Please design the loose jaw that holds a welding torch in its clamp on a robot. It comes off whenever the torch is changed.

The torch's handle is plastic, Ø28, straight over more than 100 mm. Its axis is the datum: x along it, y toward the fixed jaw. The fixed jaw is 82 mm long in x and 48 mm high in z. Its face lies at y = 0.5, with four M5 threads at x = ±30, z = ±18.5. A dowel in it already fixes the torch's reach and roll, so your part only has to press the handle home.

If the nozzle hits something, up to 54 N m tries to lever the torch out of the clamp. Spatter lands on it, and gloves handle it. Keep within 25 mm of the torch's axis on your side. Need: 1,500 a year.

One profile along the torch does the whole job, so the jaw is extruded in 6061-T6, sawn to the fixed jaw's 82 mm and drilled.

The profile is 48 mm high and 17 mm thick. A groove of 14 mm radius fits the handle all along, which spreads the pressure on the plastic. Behind the groove 3.5 mm of metal remains, and 10 mm on either side for the screws.

The jaw's face lies at y = -0.5. Together with the fixed jaw that leaves a 1 mm slit, so the screws pull on the handle and not on metal.

Four plain Ø5.5 holes match the threads. Their heads bear on the flat back, 17.5 mm from the torch's axis, where a hex key reaches them. The two pairs stand 60 mm apart, so 54 N m adds 54 / 0.060 = 900 N to a pair, or 450 N a screw, little for an M5. With no thread or pin in it, the cap lifts straight off.

CAD program (CadQuery, mm):

```python
"""Torch clamp cap."""

import cadquery as cq

CLEARANCE = {2.5: 2.9, 3: 3.4, 4: 4.5, 5: 5.5, 6: 6.6}
CLAMP_HEIGHT = 48
CLAMP_LENGTH = 82
CLAMP_WIDTH = 60
CLAMP_SLIT = 1
CLAMP_SCREW_X, CLAMP_SCREW_Z = 30, 18.5
TORCH_Y = -12.5
HANDLE_D = 28

CLAMP_CAP = CLAMP_WIDTH / 2 + TORCH_Y  # torch axis to the screw heads


def make_torch_clamp_cap():
    """The loose jaw on one side of the slit, about the torch's axis."""
    return (
        cq.Workplane("XY", origin=(0, -CLAMP_CAP, 0))
        .box(CLAMP_LENGTH, CLAMP_CAP - CLAMP_SLIT / 2, CLAMP_HEIGHT, centered=(True, False, True))
        .faces("<Y")
        .edges("|X")
        .fillet(1)
        .cut(cq.Workplane("YZ").circle(HANDLE_D / 2).extrude(CLAMP_LENGTH, both=True))
        .faces("<Y")
        .workplane(origin=(0, 0, 0))
        .rarray(2 * CLAMP_SCREW_X, 2 * CLAMP_SCREW_Z, 2, 2)
        .hole(CLEARANCE[5])
    )


result = make_torch_clamp_cap()
```
